To set a robot's elbow to zero, a fitter lines up a mark on the forearm with a mark on the lower arm. This is the forearm's half. Radii are from the elbow axis, along the marks' common radius.

- It fastens to a flat pad with two M4 threads at radius 118 mm, 7 mm either side of that radius.
- The fitter looks from the pad's rear, and the pad hides everything inside 126 mm.
- Heads of the reducer's screws reach out to 110 mm and stand above the pad.
- The lower arm's mark plate begins at 138 mm; its face lies 5 mm beyond the pad's face and sweeps past.
- Workshop dust and knocks; no load.
- 300 a year.

A flat plate is enough: 3 mm S235, laser cut and painted. On the pad it stays 2 mm short of the plane of the mark plate's face, so the two can pass.

Its inner edge is at 111 mm, 1 mm outside the circle that the reducer's screw heads reach, so those screws can be tightened or checked with the pointer on. It narrows to a 20 mm wide tip at 137 mm, 1 mm short of the mark plate, which keeps the two lines close together for the eye.

The line is engraved from 125 to 136 mm, 0.3 mm wide, on the face that lies against the pad. That sounds hidden, but it is the side the fitter sees: all but the first millimetre shows past the pad's edge. Two 4.5 mm holes take the M4 screws.

CAD program (FreeCAD, mm):

```python
"""Elbow pointer."""

import math
import FreeCAD as App
import Part
from FreeCAD import Vector

CLEAR = {3: 3.4, 4: 4.5, 5: 5.5, 6: 6.6, 8: 9, 10: 11, 12: 13.5, 16: 17.5}

ELBOW_POINTER_SPOTS = ((118, 7), (118, -7))
TICK = 0.3

t = 3
corners = ((111, -26, 2), (118, -26, 4), (137, -10, 2), (137, 10, 2), (118, 26, 4), (111, 26, 2))
tick = ((125, 0), (136, 0))


def corner_arcs(corners):
    """For each corner (x, y, radius): where its rounding starts, its middle, and where it ends."""
    arcs = []
    for before, (x, y, r), after in zip(corners[-1:] + corners[:-1], corners, corners[1:] + corners[:1]):
        here = Vector(x, y, 0)
        back = (Vector(before[0], before[1], 0) - here).normalize()
        on = (Vector(after[0], after[1], 0) - here).normalize()
        half = back.getAngle(on) / 2
        arcs.append((here + back * (r / math.tan(half)),
                     here + (back + on).normalize() * (r / math.sin(half) - r),
                     here + on * (r / math.tan(half))))
    return arcs


def outline(corners):
    """A polygon whose corners (x, y, radius) are rounded."""
    arcs = corner_arcs(corners)
    edges = []
    for (start, middle, end), following in zip(arcs, arcs[1:] + arcs[:1]):
        edges.append(Part.Arc(start, middle, end).toShape())
        edges.append(Part.LineSegment(end, following[0]).toShape())
    return Part.Face(Part.Wire(edges))


def slot(x0, x1, y, z, r):
    """A slot along x with round ends, centred on (x0, y) and (x1, y)."""
    return Part.Face(Part.Wire([
        Part.LineSegment(Vector(x0, y - r, z), Vector(x1, y - r, z)).toShape(),
        Part.Arc(Vector(x1, y - r, z), Vector(x1 + r, y, z), Vector(x1, y + r, z)).toShape(),
        Part.LineSegment(Vector(x1, y + r, z), Vector(x0, y + r, z)).toShape(),
        Part.Arc(Vector(x0, y + r, z), Vector(x0 - r, y, z), Vector(x0, y - r, z)).toShape(),
    ]))


piece = outline(corners).extrude(Vector(0, 0, t))

for x, y in ELBOW_POINTER_SPOTS:
    piece = piece.cut(Part.makeCylinder(CLEAR[4] / 2, t + 2, Vector(x, y, -1)))

(x0, y0), (x1, y1) = tick
piece = piece.cut(slot(x0, x1, y0, t - TICK, TICK / 2).extrude(Vector(0, 0, 2 * TICK)))

result = piece
Part.show(result)
```
